This handle lever of a bolt cutter carries the toggle's centre bolt. Positions are from that bolt's axis, x toward the hands, y outward.

- Centre: the bolt has an 11.96 mm step at the front and a 7.96 mm step at the rear. Between them the other lever's tongue, 8.2 mm thick, turns on a 9.96 mm step set 0.9 mm off the axis, at (0.7, 0.6) when new, sweeping 10.4 mm. Turning the bolt sets the jaws' edges. A nut clamps the rear side alone with 16 kN; the bolt's 14 mm collar stays clear in front.
- (-4.3, 25.6): a jaw's eye, 8.2 mm thick and 8.5 mm in radius, on an 8.96 mm bolt with a 17.4 mm shoulder, to stand 0.4 mm proud.
- (68.2, 26.6), rising 8.7°: mouth of a handle tube, bore 15.4 mm, to be slid on, closed all round by swaging and staked.
- (60, -4.8): the other lever's stop face when shut. An adjustable M6 × 16 square-head screw and jam nut must meet it.

Bolts carry 18 kN; the hand gives 400 N, 235 mm beyond the mouth. 30,000 a year, outdoors.

Both the jaw's eye and the tongue are 8.2 mm thick, so one slot of 8.5 mm can take the two. A 63 mm disc cutter runs from one bolt to the other in a single pass, and leaves the floor at least 10.5 mm behind them, clear of both. Spot faces 17 mm apart leave cheeks of 4.25 mm.

The centre bores are stepped, 12 mm in front and 8 mm behind. The bolt passes in from the front, and its middle part lands on the inside of the rear cheek, where the nut can clamp it without closing the slot.

The lever is drop forged in 42CrMo4, hardened and painted, with a 7 mm web inside a 19 mm rim. A machined pad, leaning 5°, takes the jam nut. The M6 thread behind it is 13 mm deep, so the screw can be turned in as well as out.

The tube goes on a spigot 14.5 mm round and 45 mm long. It sees 315 MPa at its root from 94 Nm.

The model, in FreeCAD:

```python
"""Fork lever. It is fitted turned over: its front cheek lies toward -z.

The origin is at the cutter's tip, on its middle line; the centre bolt's axis is at FORK_CENTRE, (120.3, -0.6).
"""

from math import cos, radians, sin, sqrt, tan

import FreeCAD as App
import Part
from FreeCAD import Vector

UP = Vector(0, 0, 1)
TAIL = (116, 25)
CENTRE = (121, 0)
BORE = 9
BORE_CHAMFER = 0.25
ECCENTRIC, SETTING = 0.9, 40  # throw of the centre bolt's middle step, and its turn from the middle when new, which leaves most of it for wear
FRONT_BORE = 12
REAR_BORE = 8
FORK_CENTRE = (CENTRE[0] - ECCENTRIC * cos(radians(SETTING)), CENTRE[1] - ECCENTRIC * sin(radians(SETTING)))  # the bolt's own axis, in the fork lever
DRAFT, POCKET_DRAFT, EDGE_ROUND, BLEND = 5, 7, 1.5, 8
FACE_STOCK = 1  # for machining
JAW_T = 8.2  # thickness of the jaw's eye, and of the tongue
EYE_R = 8.5
MOUTH, SPREAD = (188.5, 26), 8.7
HANDLE = App.Placement(Vector(*MOUTH, 0), App.Rotation(UP, SPREAD))
DENT_AT, DENT_L, DENT_W = 17.5, 6.5, 4.5
DENT_STEPS = [(1.6, 30), (0.9, 76)]  # depth and draft of the stake's flat, and of the dish round it
LEVER_T, WEB_T = 19, 7
BOSS_R, STEP_ROUND, STEP_FILLET = 9.5, 1.7, 2
TANG_D, TANG_L, TANG_NOSE, TANG_ROOT = 14.5, 45, 6, 1.5  # as forged, it enters the stock tube with 0.9 to spare
SHOULDER = [(*tuple(HANDLE.multVec(Vector(-1.3, y, 0)))[:2], 2.5) for y in (-9.7, 9.3)]
LEVER_BACK = [*SHOULDER, (160, 31, 150), (135, 30.4, 60), (TAIL[0], 33, 0)]
FORK_OUTLINE = [(113.4, TAIL[1], 0), (113.4, 0, 0), (125, 3.6, 0), (169, 10.2, 4), (173, 6.8, 3), (184, 7.7, 2.5), *LEVER_BACK]
FORK_POCKET = [(142.5, 0, 0), (174, 0, 0), (171.3, 24, 3), (140.8, 22.3, 3)]
SEAT_D, CENTRE_SEAT_D, SEAT_Z = 14, 16, LEVER_T / 2 - FACE_STOCK
SLOT_W = JAW_T + 0.3
SLOT_CUTTER = 63
TONGUE_ROOM = 10.5
AHEAD = UP.cross((Vector(*TAIL, 0) - Vector(*CENTRE, 0)).normalize())
SLOT_RUN = [Vector(*p, 0) + AHEAD * (SLOT_CUTTER / 2 - TONGUE_ROOM) for p in (CENTRE, TAIL)]
STOP_AT, STOP_LEAN, STOP_PAD = (179, 8.4), 5, 16
STOP = App.Placement(Vector(*STOP_AT, 0), App.Rotation(UP, STOP_LEAN))  # the screw goes in along its +y
STOP_THREAD = 13
STOP_DEPTH = 16
M6 = (6, 1)


def gap(point, shape):
    """How far a point lies from a shape."""
    return Part.Vertex(point).distToShape(shape)[0]


def arc(centre, start, end, turn):
    """An edge about a centre, anticlockwise if turn is 1 and clockwise if it is -1."""
    side = (end - start).cross(UP).normalize()
    middle = centre + side * ((start - centre).Length * turn)
    return Part.Arc(start, middle, end).toShape()


def outline(corners, bosses=(), growth=0):
    """A wire through rounded corners, with round bosses (centre, radius) blended into it, moved out by growth.

    The corners run anticlockwise; each boss hides two of them.
    """
    points = [Vector(x, y, 0) for x, y, _ in corners]
    bends = []  # start, end, centre, turn, and the middle of the boss that follows
    for i, point in enumerate(points):
        radius = corners[i][2]
        before = (point - points[i - 1]).normalize()
        after = (points[(i + 1) % len(points)] - point).normalize()
        hosts = [(Vector(*c, 0), r) for c, r in bosses if (point - Vector(*c, 0)).Length < r]
        if hosts:
            middle, boss_r = hosts[0]
            leaving = (points[i - 1] - middle).Length < boss_r
            away = after if leaving else before * -1
            out = (after if leaving else before).cross(UP)
            rise = BLEND - (middle - point).dot(out)
            centre = middle + out * rise + away * sqrt((boss_r + BLEND) ** 2 - rise**2)
            on_side = centre - out * (BLEND - growth)
            on_boss = centre + (middle - centre).normalize() * (BLEND - growth)
            if leaving:
                bends.append((on_boss, on_side, centre, -1, None))
            else:
                bends.append((on_side, on_boss, centre, -1, middle))
            continue
        out_before, out_after = before.cross(UP), after.cross(UP)
        mitre = (out_before + out_after) * (1 / (1 + out_before.dot(out_after)))
        if radius:
            turn = 1 if before.cross(after).z > 0 else -1
            centre = point - mitre * (radius * turn)
            reach = radius * turn + growth
            bends.append((centre + out_before * reach, centre + out_after * reach, centre, turn, None))
        else:
            corner = point + mitre * growth
            bends.append((corner, corner, None, 0, None))

    edges = []
    for (start, end, centre, turn, boss), following in zip(bends, bends[1:] + bends[:1]):
        if centre is not None:
            edges.append(arc(centre, start, end, turn))
        if boss is not None:
            edges.append(arc(boss, end, following[0], 1))
        else:
            edges.append(Part.LineSegment(end, following[0]).toShape())
    return Part.Wire(edges)


def drafted(corners, bosses, height):
    """A smooth outline, raised with its walls leaning in."""
    top = outline(corners, bosses, -height * tan(radians(DRAFT))).translated(Vector(0, 0, height))
    return Part.makeLoft([outline(corners, bosses), top], True, True)


def flared(corners, z, height, slope):
    """An outline at height z, raised with its walls leaning out and its sharp corners kept sharp."""
    floor = outline(corners).translated(Vector(0, 0, z))
    rim = outline(corners, growth=height * tan(radians(slope))).translated(Vector(0, 0, z + height))
    return Part.makeLoft([floor, rim], True, True)


def dent(crown):
    """The stake, sunk into a face at that height."""
    corners = [(DENT_AT + x * DENT_L / 2, y * DENT_W / 2, 1.2) for x, y in ((-1, -1), (1, -1), (1, 1), (-1, 1))]
    flat, dish = [flared(corners, crown - depth, depth + 0.2, slope) for depth, slope in DENT_STEPS]
    return flat.fuse(dish)


def lever_forging(corners, pocket, centre):
    """A lever as forged: a rib along its back, a pocket in each face, and a round tang with a dimple for the stake."""
    recess = flared(pocket, WEB_T / 2, LEVER_T / 2, POCKET_DRAFT)
    recess = recess.makeFillet(STEP_FILLET, [e for e in recess.Edges if e.CenterOfMass.z < WEB_T / 2 + 1e-4])

    root = [
        Vector(-TANG_ROOT * sin(radians(a)), -TANG_D / 2 - TANG_ROOT * (1 - cos(radians(a))), 0)
        for a in (0, 40, 80)
    ]
    profile = Part.Wire([
        Part.Arc(*root).toShape(),
        Part.makePolygon([
            root[2],
            Vector(-4, root[2].y, 0),
            Vector(-4, 0, 0),
            Vector(TANG_L, 0, 0),
            Vector(TANG_L, -TANG_D / 2, 0),
            root[0],
        ]),
    ])
    tang = Part.Face(profile).revolve(Vector(0, 0, 0), Vector(1, 0, 0), 360)
    tang = tang.makeFillet(TANG_NOSE, [e for e in tang.Edges if e.CenterOfMass.x > TANG_L - 1e-3])
    stake = dent(TANG_D / 2)
    tang = tang.cut(stake).cut(stake.mirror(Vector(0, 0, 0), UP))
    tang.Placement = HANDLE

    half = drafted(corners, [(TAIL, EYE_R), (centre, BOSS_R)], LEVER_T / 2).cut(recess)
    steps = [
        e
        for e in half.Edges
        if e.CenterOfMass.z > LEVER_T / 2 - 1e-4
        and gap(e.valueAt((e.FirstParameter + e.LastParameter) / 2), recess) < 1e-4
    ]
    half = half.makeFillet(STEP_ROUND, steps)

    rims = []
    for face in half.Faces:
        u0, u1, v0, v1 = face.ParameterRange
        lean = abs(face.normalAt((u0 + u1) / 2, (v0 + v1) / 2).z)
        if abs(lean - sin(radians(DRAFT))) < 1e-3:
            rims += [e for e in face.Edges if min(v.Z for v in e.Vertexes) > 1]
    half = half.makeFillet(EDGE_ROUND, rims)
    return half.fuse(half.mirror(Vector(0, 0, 0), UP)).fuse(tang).removeSplitter()


def spot_faces(place, diameter, z):
    """One on each side."""
    return [
        Part.makeCylinder(diameter / 2, 2, Vector(*place, z)),
        Part.makeCylinder(diameter / 2, 2, Vector(*place, -z - 2)),
    ]


lever = lever_forging(FORK_OUTLINE, FORK_POCKET, FORK_CENTRE)
for seat in spot_faces(TAIL, SEAT_D, SEAT_Z) + spot_faces(FORK_CENTRE, CENTRE_SEAT_D, SEAT_Z):
    lever = lever.cut(seat)

run = (SLOT_RUN[1] - SLOT_RUN[0]).normalize()
side = AHEAD * (SLOT_CUTTER / 2)
slot = Part.Wire([
    Part.Arc(SLOT_RUN[0] + side, SLOT_RUN[0] - run * (SLOT_CUTTER / 2), SLOT_RUN[0] - side).toShape(),
    Part.LineSegment(SLOT_RUN[0] - side, SLOT_RUN[1] - side).toShape(),
    Part.Arc(SLOT_RUN[1] - side, SLOT_RUN[1] + run * (SLOT_CUTTER / 2), SLOT_RUN[1] + side).toShape(),
    Part.LineSegment(SLOT_RUN[1] + side, SLOT_RUN[0] + side).toShape(),
])
slot = Part.Face(slot.translated(Vector(0, 0, -SLOT_W / 2))).extrude(Vector(0, 0, SLOT_W))
lever = lever.cut(slot)

lever = (
    lever.cut(Part.makeCylinder(BORE / 2, 2 * LEVER_T, Vector(*TAIL, -LEVER_T)))
    .cut(Part.makeCylinder(REAR_BORE / 2, LEVER_T, Vector(*FORK_CENTRE, 0)))
    .cut(Part.makeCylinder(FRONT_BORE / 2, LEVER_T, Vector(*FORK_CENTRE, 0), Vector(0, 0, -1)))
)
mouths = [
    e
    for e in lever.Edges
    if isinstance(e.Curve, Part.Circle)
    and round(2 * e.Curve.Radius, 3) in (BORE, FRONT_BORE, REAR_BORE)
    and abs(abs(e.CenterOfMass.z) - SEAT_Z) < 1e-3
]
lever = lever.makeChamfer(BORE_CHAMFER, mouths)

for cutter in (
    Part.makeBox(STOP_PAD, 3, LEVER_T, Vector(-STOP_PAD / 2, -3, -LEVER_T / 2)),
    Part.makeCylinder(M6[0] / 2, STOP_THREAD, Vector(0, 0, 0), Vector(0, 1, 0)),
    Part.makeCylinder((M6[0] - M6[1]) / 2, STOP_DEPTH, Vector(0, 0, 0), Vector(0, 1, 0)),
):
    cutter.Placement = STOP.multiply(cutter.Placement)
    lever = lever.cut(cutter)

result = lever
Part.show(result)
```
